- Keeps hands and stones away from the outer face of a robot's right-hand track sprocket. The datum is the sprocket's axis and the track's middle plane; the robot's rear is positive.
- Frame plate: its outer face is 10 mm out and its edge ends at −80 mm. It has M6 threads at −100 mm, 23 and 67 mm below the axis.
- Turning drum: 70 mm radius, outer face 40 mm out.
- The track wraps the drum, with its inner face at 70 mm radius and its edge 60 mm out. From there it runs down and forward to a wheel of 55 mm radius, 120 mm ahead and 174 mm below. Its upper run goes forward level, 70 mm above the axis. The lugs on its inner face are 12 mm high and reach 11 mm out.
- An M10 cap screw on the axis must stay within reach of a key.
- Outdoors, with mud and knocks.
- 20 a year.

The guard lies on the frame's outer face and has to pass outside the drum. I bend 3 mm aluminium sheet into a step that rises close ahead of the drum, 4 mm clear of it and 3 mm behind the frame's edge, which leaves room for the screws' heads. The cover then runs 45 mm out, 5 mm clear of the drum and still inside the track's edge, so the track takes the scrapes.

The outline has to stay inside the moving track, but close to it. A simpler cover that ends 62 mm behind the axis and 55 mm above it leaves a strip of the drum open, 15 mm wide at the top and up to 19 mm at the lower rear, just where the track runs onto it in reverse and forward drive. A finger fits in and can be drawn under the track. So the cover's edge follows the track's inner face 5 mm inside it, which is too narrow for a finger: 65 mm above the axis, round the rear at 65 mm radius, and down parallel to the track's lower run. The step rises to 65 mm too, or a finger would get in over it, ahead of the drum. Only the foot and its bend, up to 18 mm out, stay at 55 mm above the axis, which keeps the foot 3 mm under the track's lugs. Even so, a finger can get in over the foot, and from below, where drum and track stand 18 mm apart at the guard's lower edge. So a laminated sticker, 50 mm square, on the cover's outer face below the key's hole warns against reaching into the track while its drive is live. It has to be kept clear of mud.

A 24 mm hole over the axis lets a key reach the sprocket's screw with the guard in place. Two 6.6 mm holes take the M6 screws. Laser and brake need no special tooling.

The part in build123d (millimetres):

```python
"""Right guard. x points to the robot's rear, -y up, and z out from the track's middle plane; the sprocket's axis is at x = 520, y = -15."""

import math
from build123d import *

CLEAR = {3: 3.4, 4: 4.5, 5: 5.5, 6: 6.6, 8: 9, 10: 11}  # ISO 273 medium
LID_BEND = 5
TRACK_W = 120
SPROCKET_D = 140
TRACK_TOP = 315
SPROCKET = (520, TRACK_TOP - SPROCKET_D / 2)
FRAME_T = 20
GUARD_T, GUARD_LOW, GUARD_HIGH, GUARD_BOLTS = 3, 160, 300, [(420, 178), (420, 222)]
GUARD_PATH = [(408, FRAME_T / 2), (446, FRAME_T / 2), (446, 20), (446, 45), (585, 45)]  # from 20 out, the step is as high as the cover
TRACK_GAP, RUN_LEAN = 5, 38.7  # from the cover's edge to the track's inner face; the track's lower run, in degrees off upright
UP = (0, 0, 1)
LEFT = (0, -1, 0)
RIGHT = (0, 1, 0)


def outline(*corners):
    """A face through corners (x, y); a third number rounds that corner."""
    points, arcs = [Vector(c[0], c[1]) for c in corners], []
    for k, corner in enumerate(corners):
        p = points[k]
        if len(corner) < 3:
            arcs.append([p])
            continue
        a, b = (points[k - 1] - p).normalized(), (points[(k + 1) % len(points)] - p).normalized()
        half, r = math.radians(a.get_angle(b)) / 2, corner[2]
        arcs.append([p + a * (r / math.tan(half)), p + (a + b).normalized() * (r / math.sin(half) - r), p + b * (r / math.tan(half))])
    edges = []
    for arc, following in zip(arcs, arcs[1:] + arcs[:1]):
        if len(arc) == 3:
            edges.append(Edge.make_three_point_arc(*arc))
        if (following[0] - arc[-1]).length > 1e-6:
            edges.append(Edge.make_line(arc[-1], following[0]))
    face = Face(Wire(edges))
    return face if face.normal_at().Z > 0 else -face


def both_sides(*corners):
    """Corners on the +y side, followed by their mirror images."""
    return [*corners, *[(c[0], -c[1], *c[2:]) for c in reversed(corners)]]


def drill(points, way, d, depth):
    add([Solid.make_cylinder(d / 2, depth, Plane(p, z_dir=way)) for p in points], mode=Mode.SUBTRACT)


def flats(path, t, r):
    """The flats of a strip bent along path (x, z), its metal to the left: (plane, length, angle of the bend that follows)."""
    points = [Vector(x, 0, z) for x, z in path]
    ways = [(b - a).normalized() for a, b in zip(points, points[1:])]
    angles = [math.degrees(math.atan2(a.X * b.Z - a.Z * b.X, a.dot(b))) for a, b in zip(ways, ways[1:])] + [0]
    back = [0] + [(r + t * (a > 0)) * math.tan(math.radians(abs(a)) / 2) for a in angles]
    return [(Plane(points[k] + way * back[k], x_dir=way, z_dir=(-way.Z, 0, way.X)),
             (points[k + 1] - points[k]).length - back[k] - back[k + 1], angles[k]) for k, way in enumerate(ways)]


def fold(path, t, r, halves):
    """Sheet bent along path, with its half width at each corner."""
    for (plane, length, angle), a, b in zip(flats(path, t, r), halves, halves[1:]):
        extrude(plane * outline(*both_sides((0, a), (length, b))), t)
        if angle:
            edge = Face(Wire.make_polygon([(length, -b, 0), (length, b, 0), (length, b, t), (length, -b, t)]))
            hinge = plane.from_local_coords((length, 0, r + t if angle > 0 else -r))
            revolve(plane * edge, Axis(hinge, LEFT if angle > 0 else RIGHT), abs(angle))


hand = -1

middle, half = (GUARD_LOW + GUARD_HIGH) / 2, (GUARD_HIGH - GUARD_LOW) / 2
start, end = GUARD_PATH[0][0], GUARD_PATH[-1][0]
axis, reach, lean = SPROCKET[1] - middle, SPROCKET_D / 2 - TRACK_GAP, math.radians(RUN_LEAN)
top, step = axis + reach, GUARD_PATH[1][0] - LID_BEND
low_end, high_end = [SPROCKET[0] + (reach + (y - axis) * math.sin(lean)) / math.cos(lean) for y in (-half, top)]
# The cover follows the track; the foot stays lower, under the track's lugs
shape = [(start, -half, 6), (low_end, -half, 6), (high_end, top, reach), (step, top), (step, half), (start, half, 6)]
with BuildPart() as p:
    fold([*GUARD_PATH[:-1], (end + 1, GUARD_PATH[-1][1])], GUARD_T, LID_BEND, [half, half, top, top, top])
    extrude(outline(*[(x, hand * y, *r) for x, y, *r in shape]), TRACK_W, mode=Mode.INTERSECT)
    drill([(x, hand * (z - middle), 0) for x, z in GUARD_BOLTS], UP, CLEAR[6], FRAME_T)
    drill([(SPROCKET[0], hand * (SPROCKET[1] - middle), 0)], UP, 24, TRACK_W)  # for the key; the warning sticker goes below it

result = p.part
```
